If a robot's control fails, its arm runs into a stop at full speed. This part takes up the blow. It may be spent in doing so.

What is fixed:
- It stands on a flat seat 58 mm across with one M6 thread, 15 mm deep, in the middle.
- Whatever strikes it is placed for a face 55 mm above the seat.
- Energy at the worst place: 3.1 kJ, taken up within 29 mm.
- Force on the castings: at most 170 kN at any moment.
- It sits in the open for years, hosed down, and must work the first time.
- A fitter changes it with a hexagon key.

Three are used on each robot, so 1,200 a year plus spares.

3.1 kJ over 29 mm asks for a mean force of 107 kN, and the limit is 170. The force has to be nearly even, which a spring's isn't. A rubber block of this size, 108 cm³ at about 4 J/cm³, takes only 0.4 kJ.

So I let steel fold. The part is a cup standing on its rim, 50 mm across with a 2.5 mm wall. I estimate 112 kN mean and 150 kN peak. One cup from each lot of bar is to be crushed in a press to confirm it.

The steel is S235, normalised, because cold-drawn bar would split in the folds. It is turned from bar, which holds the wall that sets the force, and then painted.

The cap is 10 mm thick and spreads the blow onto the wall. A counterbore sinks the M6 screw's head 0.5 mm below the face. The thin screw buckles along with the cup.

When the cup is hosed down, water creeps in under the rim and past the screw, and from a closed cup it would have no way out. The cup holds 72 cm³, but only 25 cm³ is left after 29 mm of folding; with more water than that in it, it would lock early and the force would run past 170 kN. So it has two 5 mm holes through the cap, 18 mm either side of the middle, and in line with each a notch in the rim, 5 mm wide and 2 mm high. The low side can change as the arm swings, so the cup is fitted with both holes in the plane of that swing. The holes stay 2 mm clear of the folding wall, which keeps back about 1 cm³ of water at most; the notches take 7% of the wall, but only in the last 2 mm at the rim. The inside is painted too. The cups for the press get them as well.

The part in CadQuery (millimetres):

```python
"""Buffer."""

import cadquery as cq


class Cup:
    def __init__(self, r, height, wall, cap, thread):
        self.r, self.height, self.wall, self.cap, self.thread = r, height, wall, cap, thread


CLEARANCE = {3: 3.4, 4: 4.5, 5: 5.5, 6: 6.6, 8: 9, 10: 11, 12: 13.5, 16: 17.5, 20: 22, 24: 25}
BUFFER = Cup(25, 55, 2.5, 10, 6)
BUFFER_EDGE = 1.5
DRAIN_D, DRAIN_X, DRAIN_NOTCH = 5, 18, 2  # the cap's two drain holes and their distance from the middle; the height of the rim's notches, as wide as the holes


def buffer_screw_seat(cup):
    """The height of the counterbore's floor: the screw's head lies just under the cap's face."""
    return cup.height - cup.thread - 0.5


def buffer_profile(cup):
    bore, roof, hole, head, floor = cup.r - cup.wall, cup.height - cup.cap, CLEARANCE[cup.thread] / 2, (cup.thread + 5) / 2, buffer_screw_seat(cup)
    return [(bore, 0), (cup.r, 0), (cup.r, cup.height - BUFFER_EDGE), (cup.r - BUFFER_EDGE, cup.height), (head, cup.height), (head, floor), (hole, floor), (hole, roof), (bore - 1, roof), (bore, roof - 1)]


profile = buffer_profile(BUFFER)

result = (
    cq.Workplane("XZ")
    .polyline(profile)
    .close()
    .revolve(360, (0, 0, 0), (0, 1, 0))
    # water runs out at the cap or at the rim, whichever is lower
    .copyWorkplane(cq.Workplane("XY", origin=(0, 0, BUFFER.height)))
    .pushPoints([(s * DRAIN_X, 0) for s in (-1, 1)])
    .hole(DRAIN_D, BUFFER.cap + 1)
    .cut(cq.Workplane("XY").box(2 * BUFFER.r + 2, DRAIN_D, 2 * DRAIN_NOTCH))
)
```
